A cartridge tray is moved by pins on its sides, four to a drive, so 80,000 a year. Take the outer face of the tray's side as zero.

The side is 1 mm steel sheet with a 2.06 mm hole for the pin. Inside it, a cartridge slides past with 0.5 mm of room. Going outward, a fixed guide wall fills 0.3 to 2.5 mm; the pin slides along its ledge and down its slot, 3.2 mm wide. A moving plate fills 2.8 to 3.6 mm and drives the pin through a sloping slot, also 3.2 mm wide. That plate must not spring outward off the pin. The next obstacle is 7.5 mm out.

When someone pushes the cartridge by hand, count on 20 N from the moving plate on one pin. The sliding faces are greased, and the pin must stay fixed for the life of the drive.

This is a small shouldered rivet, cold-headed from soft 304 stainless wire. That suits 80,000 a year. Forming the tail from 3 mm down to 2 mm takes 56% off its section and hardens it, so the rivets are annealed after heading; that makes the tail soft enough to set.

The shank is 3 mm across, which gives 0.2 mm of play in both slots. It is 4 mm long and so passes the moving plate by 0.4 mm. Beyond it, a head 5 mm across and 0.8 mm thick keeps the plate from springing off.

A 2 mm tail goes through the sheet, and the step up to 3 mm bears on the tray's outer face. The tail is set to a head only 0.25 mm high, because the cartridge passes with 0.5 mm of room.

The tail is the weakest section. With 20 N at 3.2 mm, it sees 64 / 0.785 = 82 MPa, which soft 304 carries.

The model, in CadQuery:

```python
"""Cam pin, drawn with its tail set. As headed, the tail is straight, 2 mm across and 1.55 mm long."""

import cadquery as cq

STEEL = 1
PIN_D = 3
PIN_L = 4
TAIL_D = 2
PIN_HEAD = (5, 0.8)
RIVET_HEAD = (2.8, 0.25)

length = PIN_L

(head, head_h), (set_d, set_h), r, tail = PIN_HEAD, RIVET_HEAD, PIN_D / 2, TAIL_D / 2

# A solid of revolution from its (radius, z) corners.
result = (
    cq.Workplane("XZ")
    .polyline([
        (0, length + head_h), (head / 2, length + head_h), (head / 2, length), (r, length), (r, 0), (tail, 0),
        (tail, -STEEL), (set_d / 2, -STEEL), (set_d / 2, -STEEL - set_h), (0, -STEEL - set_h),
    ])
    .close()
    .revolve(360, (0, 0, 0), (0, 1, 0))
)
```
